- Sets the preload of a gear shaft's two taper roller bearings and closes the oil bath round the shaft.
- Datum: the outer face of the outer bearing cup, 46 to 58 mm in diameter, which this part presses on.
- Housing: bore 58 mm up to 6.5 mm from the datum, a step out to 62.5 mm at 8 mm, thread M62x1.5 from 11 to 20 mm, where the housing ends. An M5 set screw in the housing wall points at the axis at 15 mm.
- Shaft, up to 600 rpm: a 45 mm locknut from 0 to 7 mm, then a 28 mm sealing land from 8 to 28 mm. A pulley turns from 30 mm on.
- Seal to hold: 28 x 40 x 7.
- Thrust: 3.8 kN in work, 9.6 kN peak.
- Adjustable from outside with a pin spanner.
- 100 a year.

Preload and sealing meet in one place, so one ring does both. A 57.9 mm spigot, 9 mm long, reaches through the bore to the cup. Behind it comes the M62x1.5 thread, whose shoulder stays 1 mm off the housing's step, as room to tighten. The ring ends at 22 mm, 8 mm short of the pulley.

The spinning locknut needs room, so the inside is recessed to 50 mm for a depth of 12. A 3 mm web follows, then the seal's seat of 40 mm, open to the outside, where a worn seal can be replaced.

Oil could still creep along the thread. A groove on the spigot holds a 2 mm O-ring, squeezed to 1.5 in the plain bore ahead of the thread.

At the peak, 9.6 kN on 9 mm of thread is about 6 MPa in shear, so C45 is ample. The ring is turned from bar: thread and seal seat in one chucking, then the spigot while held on the thread. Two 4 mm holes take the spanner.

The housing's set screw meets the ring on its thread. Steel on steel would bruise the thread there, and the ring would bind at the next adjustment. So a brass slug, 4 mm in diameter and 3 mm long, goes in under the screw. It passes the 4.2 mm core of the M5 hole, and takes the print of the thread instead of marking it. It is a loose piece, cut from brass rod; the model below has only the ring. The housing's designer is asked for an M5x12 set screw in place of the M5x16: on top of the slug, the longer one would stand 2 mm out of the 17 mm wall.

CAD program (build123d, mm):

```python
"""Worm nut. Preloads the worm's thrust bearings, and holds the seals."""

from math import cos, radians, sin
from build123d import *

BREAK = 0.5
WORM_SEAL = (28, 40, 7)
GROOVE_W = 4
GROOVE_DEEP = 2.4
THIN_W = 2.7
THIN_DEEP = 1.5
WORM_BEARING = (32, 58, 17)
NUT_THREAD = (62, 1.5)
NUT_H = 22
NUT_SPIGOT = 9
NUT_RING = 4.5
NUT_RECESS = (50, 12)
UNDER = (Align.CENTER, Align.CENTER, Align.MAX)


def polar(r, angle):
    return r * cos(radians(angle)), r * sin(radians(angle))


def circle(d, count, z=0, start=0):
    return [Pos(*polar(d / 2, start + 360 * k / count), z) for k in range(count)]


SPANNER_HOLES = circle(49, 2, NUT_H)


def turned(*points, mode=Mode.ADD):
    """A profile of (radius, z), revolved about z; a third number chamfers that corner."""
    with BuildSketch(Plane.XZ) as profile:
        Polygon(*(p[:2] for p in points), align=None)
        for r, z, size in (p for p in points if len(p) > 2 and p[2]):
            chamfer(profile.vertices().sort_by_distance((r, z))[0], size)
    revolve(profile.sketch, Axis.Z, mode=mode)


def ring(bore, outside, z0, z1, mode=Mode.ADD, edge=0):
    turned((bore / 2, z0, edge), (outside / 2, z0, edge), (outside / 2, z1, edge), (bore / 2, z1, edge), mode=mode)


def o_ring_groove(d, z, inside=False, width=GROOVE_W, deep=GROOVE_DEEP):
    ring(*((d - 1, d + 2 * deep) if inside else (d - 2 * deep, d + 1)), z - width / 2, z + width / 2, Mode.SUBTRACT)


def drill(places, d, depth):
    with Locations(*places):
        Cylinder(d / 2, depth, align=UNDER, mode=Mode.SUBTRACT)


r, spigot, seat, shelf = NUT_THREAD[0] / 2, (WORM_BEARING[1] - 0.1) / 2, WORM_SEAL[1] / 2, NUT_H - WORM_SEAL[2]
recess, deep = NUT_RECESS[0] / 2, NUT_RECESS[1]
# a brass slug, 4 x 3, lies between the thread and the housing's set screw; it is a loose piece, not modelled here
with BuildPart() as nut:
    turned((recess, 0), (spigot, 0, BREAK), (spigot, NUT_SPIGOT), (r, NUT_SPIGOT, 1), (r, NUT_H, 1), (seat, NUT_H, BREAK), (seat, shelf), (16, shelf), (16, deep),
           (recess, deep))
    o_ring_groove(WORM_BEARING[1], NUT_RING, width=THIN_W, deep=THIN_DEEP)
    drill(SPANNER_HOLES, 4, 5)  # for a pin spanner

result = nut.part
```
